We need a part that makes an alternator's fan pull its air through the windings, and not back from its own rim.

The windings sit in a steel barrel with a bore of 376 mm. Take the barrel's front edge as datum. The fan turns 4 mm in front of it, at 1500 rpm. It is 356 mm across, its blades run from radius 105 to 173 mm, and its hub is about 100 mm across. Behind the datum, 18 mm are free before the winding's end turns.

The part stays in the barrel for life and may not stand out past the front edge. At assembly the rotor, 247.6 mm across, slides in from the front. The flow is 0.22 m³/s of dusty, sometimes damp air. One per machine, 300 a year.

A flat ring in the barrel's mouth is enough. It is laser-cut from 3 mm S235, welded in flush with the front edge, and painted with the barrel. Its outside is 375 mm, because a ring of 376 mm, the same as the bore, has no room to slip in. The weld bridges the 0.5 mm all round.

The eye is the one size to choose. It must let the 247.6 mm rotor through, and 256 mm leaves 4.2 mm all round. The ring then covers the blades from radius 128 to 173 mm, the outer 45 mm of their length, and air enters near the hub. Between the hub and the eye about 0.044 m² stay open, so the air passes at 0.22 / 0.044 = 5 m/s.

The fan keeps its 4 mm of running room, because nothing stands out in front. Behind, the ring uses 3 of the 18 mm.

CAD program (build123d, mm):

```python
"""Air baffle. The rotor's axis runs along X at y = 0, z = 650; the barrel's front edge is at x = 231, and the windings lie towards +X."""

from build123d import *

AXIS_Z = 650  # height of the rotor's axis
AXIS = (0, AXIS_Z)
ADAPTOR_X = 235
BARREL_D = 392
BARREL_T = 8
BARREL_START = ADAPTOR_X - 4
AIR_BAFFLE = (256, 3)
BAFFLE_PLAY = 0.5  # all round in the barrel's bore, to slip the ring in; the weld bridges it
ADD = Mode.ADD
X, Y, Z = Vector(1, 0, 0), Vector(0, 1, 0), Vector(0, 0, 1)


def across(axis, at):
    return {"X": Plane.YZ.offset(at), "Y": Plane.XZ.offset(-at), "Z": Plane.XY.offset(at)}[axis]


def way_of(axis):
    return {"X": X, "Y": Y, "Z": Z}[axis]


def disc(d, at=(0, 0)):
    return Face(Wire.make_circle(d / 2, Plane.XY.shift_origin(at)))


def prism(axis, start, end, sections, mode=ADD, draft=0):
    """Extrudes sections along an axis; with draft they narrow towards the end."""
    sections = sections if isinstance(sections, list) else sections.faces()
    sketch = [across(axis, start) * s for s in sections]
    way = way_of(axis) * (1 if end > start else -1)
    extrude([s if s.normal_at().dot(way) > 0 else -s for s in sketch], abs(end - start), way, taper=draft, mode=mode)


eye, t = AIR_BAFFLE
with BuildPart() as part:
    prism("X", BARREL_START, BARREL_START + t, disc(BARREL_D - 2 * (BARREL_T + BAFFLE_PLAY), AXIS) - disc(eye, AXIS))

result = part.part
```
